Each rotor motor of a drone sits in the mouth of a bowl-shaped pod, above its electronics. This plate joins the motor to four posts that rise from the pod's floor. All positions are from the rotor's axis.

- Posts: M3 threads at (±18.5, ±18.5), 5.5 mm over flats, under the plate.
- Motor: 68 mm across, on top, with four M3 threads on a 25 mm circle, at 0, 90, 180 and 270 degrees. The threads are 6 mm deep, and the screws are 8 mm long.
- The plate is lowered through the pod's round mouth of 71 mm.
- Three motor leads of 2.8 mm, side by side at 4 mm pitch, come up 24 mm from the axis. Cooling air must pass too.
- Load: 49 N upward and 1.4 N m about the axis.
- Damp air, -20 to 45 °C. 900 a year.

Each of the motor's screws lies about 19 mm from the nearest posts, so the load crosses little plate. A quarter of 49 N over that distance is 240 N mm at each post. On a strip 12 mm wide and 3 mm thick it gives some 13 MPa, so strength doesn't call for metal.

I take 3 mm phenolic laminate, drilled and routed flat. It is about half the weight of aluminium at the same thickness, and its edge doesn't conduct where the motor leads rub. The thickness also leaves 5 mm of an 8 mm screw for the motor's 6 mm threads.

The disc is 66 mm across, which leaves 2.5 mm all round in the pod's mouth. Four slots of 16 x 6 mm lie between the posts, 24 mm out. One takes the three leads, 10.8 mm wide together, and the other three let air through. All eight screw holes are 3.4 mm, and the middle is open by 14 mm.

The model, in CadQuery:

```python
"""Motor plate."""

import cadquery as cq

M3_CLEAR = 3.4
POD_POSTS = [(x, y) for x in (-18.5, 18.5) for y in (-18.5, 18.5)]
MOTOR_PLATE_D, MOTOR_PLATE_T, MOTOR_PLATE_BORE = 66, 3, 14
PHASE_R = 24
PHASE_SLOT = (16, 6)
MOTOR_PCD = 25
MOTOR_HOLES = [(MOTOR_PCD / 2, 0), (0, MOTOR_PCD / 2), (-MOTOR_PCD / 2, 0), (0, -MOTOR_PCD / 2)]

plate = (
    cq.Workplane("XY")
    .circle(MOTOR_PLATE_D / 2)
    .circle(MOTOR_PLATE_BORE / 2)
    .extrude(MOTOR_PLATE_T)
    .faces(">Z")
    .workplane(origin=(0, 0, 0))
    .pushPoints(POD_POSTS + MOTOR_HOLES)
    .hole(M3_CLEAR)
    .faces(">Z")
    .workplane(origin=(0, 0, 0))
    .polarArray(PHASE_R, 0, 360, 4)  # one for the phase leads, three for air
    .slot2D(*PHASE_SLOT, angle=90)
    .cutThruAll()
)

result = plate
```
